- Carries the lower bearings of two geared rotors, and separates the gears from two strong magnets below.
- Datum: centre of the gear housing's foot, z up, y along the row.
- It goes into a pocket in that foot, whose floor is at z = 7. The pocket is 56.6 × 173.6 mm, widened by two circles of 42.3 radius round the rotor axes. Its four corners are rounded to a radius of 6.3, and the edges where circles and long sides meet to 6.7.
- Bearings 26 mm outside and 5 wide, at x = 0, y = ±39.625, top faces at z = 7. Under each, a 22 mm shaft neck comes up to z = 1.5.
- In the pocket's floor: M4 threads at (±22, ±80.5), and two 5 mm pins at (±24, 0) that reach down to z = 1.5.
- The rotors' bosses turn just below, up to z = 0.1.
- Each bearing is pressed down with 100 N.
- It must not carry magnetic flux. 300 a year.

Gear centres depend on the distance between the two bearings, so both seats, the pin hole and the pin slot are milled in one set-up. The material is 6061 aluminium, which is non-magnetic.

At 6 mm thick, the plate holds a 5 mm bearing over a 1 mm lip and ends 0.9 mm above the turning bosses. The lip's hole is 23 mm, so the 22 mm neck runs free. The lip carries the 100 N. The seats are 26.01, so the outer rings slide in and can be changed.

The outline follows the pocket with 0.3 mm play. One pin fits a round hole. The other fits a slot along x, so small errors in spacing don't jam it; the slot leaves only 0.7 mm to the plate's edge, enough for locating but not for prising.

Four countersunk M4 screws from below hold it, and share 200 N.

The model, in CadQuery:

```python
"""Bearing plate. Non-magnetic. It holds both lower bearings and parts the gears from the magnets.

Here z = 0 is the plate's underside, which lies at z = 1 from the foot of the gear housing.
"""

import cadquery as cq

SIDES = (-1, 1)
MOUTH = 0.3  # chamfer on bearing seats, pin hole, pin slot and outer edges
M4_CLEAR = 4.5
M4_SINK = 9.4  # countersink for ISO 10642
PITCH = 79.25
REAR, FRONT = PITCH / 2, -PITCH / 2
AXES = [(0, REAR), (0, FRONT)]
DOWEL_FLOAT = 1.5  # of two dowels the second lies in a slot, so much longer than wide
PIN_SLIP = 0.03
GEAR_ROOM_R = 42.3
PLATE_PLAY = 0.3
PLATE_T, PLATE_CORNER_R, PLATE_BLEND_R = 6, 6, 7
PLATE_SCREW_X, PLATE_SCREW_Y = 22, 80.5
PLATE_SCREWS = [(s * PLATE_SCREW_X, t * PLATE_SCREW_Y) for t in SIDES for s in SIDES]
PLATE_LIP_D = 23
PLATE_PIN_D = 5
PLATE_PINS = [(s * 24, 0) for s in SIDES]
LOWER_BEARING = (17, 26, 5)  # 6803
SEAT_SLIP = 0.01


def plate_blank():
    half_x = PLATE_SCREW_X + PLATE_CORNER_R
    half_y = PLATE_SCREW_Y + PLATE_CORNER_R
    blank = cq.Workplane("XY").rect(2 * half_x, 2 * half_y).extrude(PLATE_T).edges("|Z").fillet(PLATE_CORNER_R)
    for x, y in AXES:
        blank = blank.union(cq.Workplane("XY").moveTo(x, y).circle(GEAR_ROOM_R - PLATE_PLAY).extrude(PLATE_T))
    nicks = blank.edges("|Z").filter(
        lambda e: abs(abs(e.Center().x) - half_x) < 0.01 and abs(e.Center().y) < PLATE_SCREW_Y - 1
    )
    return nicks.fillet(PLATE_BLEND_R)


# outline and pin hole, chamfered on the underside
plate = (
    plate_blank()
    .faces(">Z")
    .workplane(origin=(0, 0, 0))
    .pushPoints(PLATE_PINS[:1])
    .hole(PLATE_PIN_D + PIN_SLIP)
    .faces("<Z")
    .edges()
    .chamfer(MOUTH)
)

# bearing seats and pin slot, then the chamfer on every edge of the top
plate = (
    plate.faces(">Z")
    .workplane(origin=(0, 0, 0))
    .pushPoints(AXES)
    .cboreHole(PLATE_LIP_D, LOWER_BEARING[1] + SEAT_SLIP, LOWER_BEARING[2])
    .faces(">Z")
    .workplane(origin=(0, 0, 0))
    .pushPoints(PLATE_PINS[1:])
    .slot2D(PLATE_PIN_D + PIN_SLIP + DOWEL_FLOAT, PLATE_PIN_D + PIN_SLIP)
    .cutThruAll()
    .faces(">Z")
    .edges()
    .chamfer(MOUTH)
)

# screws from the underside
plate = (
    plate.faces("<Z")
    .workplane(origin=(0, 0, 0))
    .pushPoints(PLATE_SCREWS)
    .cskHole(M4_CLEAR, M4_SINK, 90)
)

result = plate
```
